A turntable's innermost frame is locked for loading by a bolt that slides parallel to its axis. The frame needs something for the bolt to enter. Datum: the frame's axis, and the point on it 173.5 mm from the centre.

- Frame: flat side face 45 mm from the axis, with two M6 threads, 12 mm deep, 24 mm to either side of the middle.
- Bolt: 14 mm, its centre 104 mm from the axis. It arrives from the outer end and reaches to 177 mm from the centre. It must enter by hand without exact aim.
- A mark must show when bolt and hole face each other. The lock that carries the bolt has a line on top, over the bolt's axis, which runs to the lock's end, 196 mm from the centre.
- Room: within 200 mm of the axis, and no farther than 195 mm from the centre.
- Load: 550 N sideways, from a hand pushing on the frame.
- Indoors; 20 a year.

The bolt passes 59 mm above the mounting face, so the catch is a post, and the side load tips it: 550 N x 59 mm = 32 N m. I make it 76 mm wide in that direction with the screws at ±24 mm. Tipping about its edge, the far screw is 62 mm away and takes about 520 N, which is little for an M6.

It is a block of 32 x 76 x 73 mm, milled from 6061 bar. The 15 mm hole gives the bolt 0.5 mm all round and runs right through. The bolt enters 12.5 mm, and 6.5 mm of metal stay above it.

The screw holes are counterbored 33 mm deep, so that 50 mm screws do instead of far longer ones; they pass 11 mm clear of the bolt's hole. A line engraved on top, over the hole's axis at its outer end, is the mark. It runs out to the end where the bolt enters, 6.5 mm from the lock's line. At the inner end it would stop 20 mm short of the end where the bolt enters and 26.5 mm short of the lock's line, too far to line the two up by eye within 0.5 mm. The block is otherwise the same both ways round, so it must be screwed on with the line outward.

The part in FreeCAD (millimetres):

```python
"""Roll catch. The origin lies on the frame's side face, 45 mm from the frame's axis and 173.5 mm from the centre, midway between the screws.
x runs parallel to the axis, and z away from it. The engraved line is at the +x end, the outer one, where the bolt enters."""

import FreeCAD as App
import Part
from FreeCAD import Vector

CLEARANCE = {3: 3.4, 4: 4.5, 5: 5.5, 6: 6.6, 8: 9, 10: 11}
COUNTERBORE = {6: 11, 8: 15}

HOUSING_Z = 86
ROLL_HALF = 45
LOCK_AXIS = 20
LOCK_SEAT = 2
CATCH_R = 3
CATCH_HOLE_D = 15
CATCH, CATCH_SCREWS = (32, 76, 73), [(0, -24), (0, 24)]  # size along the frame's axis, across it and in height; places of the screws
INDEX_L, INDEX_W, INDEX_DEPTH = 12, 1, 0.4  # the lines on a lock and on its catch meet when the bolt faces its hole
ROLL_LOCK_R = HOUSING_Z - LOCK_SEAT + LOCK_AXIS


def index_line(part, origin):
    """Engraves a line along x, from that origin."""
    r = INDEX_W / 2
    x = INDEX_L - r
    a, b, c, d = [origin + Vector(*p) for p in ((-x, -r, 0), (x, -r, 0), (x, r, 0), (-x, r, 0))]
    line = Part.Wire([
        Part.LineSegment(a, b).toShape(),
        Part.Arc(b, origin + Vector(INDEX_L, 0, 0), c).toShape(),
        Part.LineSegment(c, d).toShape(),
        Part.Arc(d, origin + Vector(-INDEX_L, 0, 0), a).toShape(),
    ])
    return part.cut(Part.Face(line).extrude(Vector(0, 0, -INDEX_DEPTH)))


def catch_holes(height):
    holes = [Part.makeCylinder(CATCH_HOLE_D / 2, CATCH[0], Vector(-CATCH[0] / 2, 0, height), Vector(1, 0, 0))]
    for x, y in CATCH_SCREWS:
        screw = Part.makeCylinder(CLEARANCE[6] / 2, CATCH[2], Vector(x, y, 0))
        head = Part.makeCylinder(COUNTERBORE[6] / 2, CATCH[2] - 40, Vector(x, y, 40))
        holes.append(screw.fuse(head))
    return holes


ROLL_CATCH_HOLES = catch_holes(ROLL_LOCK_R - ROLL_HALF)
CATCH_INDEX = Vector(CATCH[0] / 2, 0, CATCH[2])  # at the outer end, next to the lock's line

catch = Part.makeBox(*CATCH, Vector(-CATCH[0] / 2, -CATCH[1] / 2, 0))
catch = catch.makeFillet(CATCH_R, [e for e in catch.Edges if abs(e.BoundBox.ZLength - CATCH[2]) < 0.01])
for hole in ROLL_CATCH_HOLES:
    catch = catch.cut(hole)
catch = index_line(catch, CATCH_INDEX)

result = catch.removeSplitter()
Part.show(result)
```
